- Upper jaw that holds one end of a toothed drive belt on a moving carriage.
- Datum: top face of the lower jaw, at its middle. That jaw is 40 mm along the belt and 48 mm across, with grooves for eight belt teeth.
- Belt: polyurethane with steel cords, 30 mm wide, teeth down. Its back stands 1.74 mm above the datum face.
- Four M4 screws at ±12.5 mm along and ±19.5 mm across; their heads are 4 mm high.
- A steel strip runs 10.6 mm above the datum face, and nothing may touch it.
- Belt pull reaches 1,050 N and varies with every stroke. The teeth must not climb out of their grooves.
- Fitters change the belt on site. 600 caps a year.

The lower jaw's grooves take the pull, about 131 N a tooth. The cap only has to keep the teeth down and the belt straight.

It is milled from 6061 flat bar to the lower jaw's outline, 40 x 48 mm. A channel 31 mm wide guides the belt with 0.5 mm each side. It is 1.5 mm deep against 1.74 mm of belt, so the belt's back is squeezed by 0.24 mm, about a seventh. The cap's sides then meet the lower jaw, and a fitter who pulls harder on the screws cannot crush the belt further.

At 4.7 mm thick, 3.2 mm remains over the channel. With the screw heads the stack is 8.7 mm high, 1.9 mm below the strip. Plain 4.5 mm holes take the screws.

The part in build123d (millimetres):

```python
"""Clamp cap."""

from typing import NamedTuple
from build123d import *

class Belt(NamedTuple):
    pitch: float
    width: float
    back: float  # outside the pitch line
    land: float  # inside it
    tooth: list  # half a tooth: along the belt, below the land
    groove: tuple  # of its pulleys: depth, mouth, floor, corner radius


MAIN = Belt(5, 30, 1.17, 0.57, [(0.58, 1.94), (1.07, 1.61), (1.44, 0.97), (1.8, 0)], (2.16, 3.25, 3.05, 1.48))
CLAMP_TEETH = 8
CLAMP_W = 48
CLAMP_L = CLAMP_TEETH * MAIN.pitch
CLAMP_SCREWS = [(x, y) for x in (-12.5, 12.5) for y in (-19.5, 19.5)]
CAP_T, CAP_CHANNEL_W, CAP_CHANNEL_H = 4.7, MAIN.width + 1, 1.5  # the channel squeezes the belt's back by a seventh
CLEARANCE = {3: 3.4, 4: 4.5, 5: 5.5}
COUNTERBORE = {3: 6, 4: 8, 5: 9.5}
SUNK_HEAD = 2.24  # ISO 10642: head over thread diameter
DOWN = (0, 0, -1)
ON = (Align.CENTER, Align.CENTER, Align.MIN)
UNDER = (Align.CENTER, Align.CENTER, Align.MAX)


class Holes(NamedTuple):
    """Like holes in one face: their mouths, the way that face looks, and the drill's size and depth."""
    at: list
    way: tuple
    d: float
    depth: float
    through: bool = False
    thread: float = 0
    fit: float = 0  # reamed to this size
    length: float = 0  # of thread or fit
    seat_d: float = 0
    seat: float = 0
    sink: float = 0  # diameter of a 90 degree countersink


def cleared(at, way, size, depth, seat=0, sunk=False):
    return Holes(at, way, CLEARANCE[size], depth, True, seat_d=COUNTERBORE[size] if seat else 0, seat=seat, sink=SUNK_HEAD * size * sunk)


def facing(way, points):
    """Places whose z axis points that way."""
    return [Location(Plane(origin=p, x_dir=(0, 1, 0) if way[0] else (1, 0, 0), z_dir=way)) for p in points]


def drill(*patterns):
    """Cuts the holes into the part that is being built."""
    for holes in patterns:
        with Locations(*facing(holes.way, holes.at)):
            for d, depth in ((holes.d, holes.depth), (holes.thread or holes.fit, holes.length), (holes.seat_d, holes.seat)):
                if d:
                    Cylinder(d / 2, depth, align=UNDER, mode=Mode.SUBTRACT)
            if holes.sink:
                Cone(holes.d / 4, holes.sink / 2, holes.sink / 2 - holes.d / 4, align=UNDER, mode=Mode.SUBTRACT)


CAP_HOLES = cleared([(x, y, 0) for x, y in CLAMP_SCREWS], DOWN, 4, CAP_T)

with BuildPart() as cap:
    Box(CLAMP_L, CLAMP_W, CAP_T, align=ON)
    Box(CLAMP_L, CAP_CHANNEL_W, CAP_CHANNEL_H, align=ON, mode=Mode.SUBTRACT)
    drill(CAP_HOLES)

result = cap.part
```
